This shaft carries the drive of a robot's fifth axis along the inside of the forearm, from a motor at the rear to a 20 mm wrist shaft at the front. It turns at up to 3,000 rpm, either way, with 50 Nm at peak.

A sleeve coupling sits at each end: 20 mm bore, 35 mm outside, 80 mm long, with a keyway 6 mm wide and 2.8 mm deep. With the front coupling's inner end as datum, the rear coupling's inner end is at 716 mm. Each has 35 mm of its bore for this shaft; the rest belongs to the motor or the wrist shaft. Both couplings stay on this shaft for good and slide off their other mates. There is no bearing in between: the nearest ones, in the motor and the wrist, are about 918 mm apart. The wrist's oil seal runs on the outside of the front coupling, so oil can enter that coupling's bore and must not get past this shaft into the arm. The arm is dry inside and reaches 55 °C. Make 400 a year.

Torque is easy here: 50 Nm in a plain 20 mm section gives 16 x 50,000 / (π x 20³) = 32 MPa. Whirling decides the diameter. Over 918 mm, taken as pinned at both ends, a 20 mm steel bar whirls at about 2,900 rpm, inside the working range. At 25 mm it rises to about 3,600 rpm. That is only a fifth above top speed, so I want it checked on the first arm.

So the body is 25 mm and 716 mm long, with a 20.02 mm seat 35 mm long at each end, 786 mm in all. The steps give each coupling a shoulder to stop against. The extra 0.02 mm makes a light press fit, because the couplings stay on. A press fit alone would let oil along the front coupling's keyway, so both couplings go on with retaining compound, which also shuts the keyways round the keys.

Each seat has a milled keyseat for a 6 x 6 x 25 key. At peak the key's side sees 5,000 / (2.5 x 19) = 105 MPa, which C45 takes unhardened. Bright bar needs turning only at its ends.

The part in CadQuery (millimetres):

```python
"""Middle shaft, along z toward the rear. The front coupling's inner end, the brief's datum, is at z = -427."""

import cadquery as cq

LEAD_IN = 0.5
KEYS = {20: (6, 6, 3.5, 2.8)}  # DIN 6885: width, height, depth in shaft and hub
MIDDLE_FROM, MIDDLE_TO = -462, 324

# Lengths as (d, from, to)
seat = (20.02, MIDDLE_FROM, MIDDLE_TO)
body = (25, MIDDLE_FROM + 35, MIDDLE_TO - 35)

# Keys as (middle, length)
keys = ((MIDDLE_FROM + 17, 25), (MIDDLE_TO - 17, 25))


def cylinder(d, start, end):
    return cq.Workplane("XY", origin=(0, 0, start)).circle(d / 2).extrude(end - start)


def key_prism(d, middle, length):
    """A key in its seat on the +x side of a shaft."""
    width, height, depth, _ = KEYS[d]
    plane = cq.Plane(origin=(d / 2 - depth, 0, middle), xDir=(0, 0, 1), normal=(1, 0, 0))
    return cq.Workplane(plane).slot2D(length, width).extrude(height)


piece = (
    cylinder(*seat)
    .faces("<Z or >Z").edges().chamfer(LEAD_IN)
    .union(cylinder(*body))
)
for middle, length in keys:
    piece = piece.cut(key_prism(20, middle, length))

result = piece
```
